An electric cylinder's piston must slide 300 mm without turning. This part is the fixed rail inside the barrel that holds it straight. Distances run from the barrel's rear face; radii from its axis.

- Barrel: 410 mm long, 40 mm bore, with a groove 5.02 mm wide whose bottom is at radius 22.
- End blocks enter the barrel 8 mm at each end.
- The barrel has holes for M3 x 6 screws from outside at 12, 205 and 398 mm; their heads seat 2 mm outside the groove's bottom.
- The piston's shoe has a slot 5.04 mm wide, open from radius 19 inward to its floor at radius 16.4.
- Worst torque 50 N m, from a fitting tightened in the rod, taken over 26 mm of length.
- The barrel is slid over the piston blind, so the rail must find the slot.
- Greased; 600 a year.

The torque acts at about radius 18, so the side force is 50 / 0.018 = 2,780 N. On 26 x 2 mm of flank that is 53 MPa, easy for C45.

Drawn 5 x 5 mm bar nearly has the section already. It is sawn to 393 mm, which leaves 0.5 mm to each end block, and its flanks are ground for the close fits in groove and slot. It sits 2 mm deep in the groove and stands 3 mm into the bore; how well so shallow a seat holds it against tipping is to be tested. Its face at radius 17 clears the slot's floor by 0.6 mm.

The upright corners at both ends have 1 mm chamfers. They narrow the tip to 3 mm, so it finds the slot unseen. Three M3 threads go right through; each screw engages 4 mm.

The model, in FreeCAD:

```python
"""Folded key. The anti-rotation key, ground on its flanks and pointed to find the shoe; its back is at x = 0."""

import FreeCAD as App
import Part
from FreeCAD import Vector

length = 410
key_screws = 3
MOUTH_DEEP = 8.5
KEY_WIDE = 5
KEY_HIGH = 5
KEY_NOSE = 1
KEY_SCREW = 3
KEY_SCREW_IN = 12

key_holes = [KEY_SCREW_IN + k * (length - 2 * KEY_SCREW_IN) / (key_screws - 1) for k in range(key_screws)]


def cross_hole(d, z, r0, r1):
    """A hole square to the axis, from radius r0 to r1."""
    return Part.makeCylinder(d / 2, r1 - r0, Vector(r0, 0, z), Vector(1, 0, 0))


key = Part.makeBox(KEY_HIGH, KEY_WIDE, length - 2 * MOUTH_DEEP, Vector(-KEY_HIGH, -KEY_WIDE / 2, MOUTH_DEEP))
nose_edges = [e for e in key.Edges if e.BoundBox.YLength < 0.01 and e.BoundBox.ZLength < 0.01]
key = key.makeChamfer(KEY_NOSE, nose_edges)
for z in key_holes:
    key = key.cut(cross_hole(KEY_SCREW, z, -KEY_HIGH, 0))

result = key
Part.show(result)
```
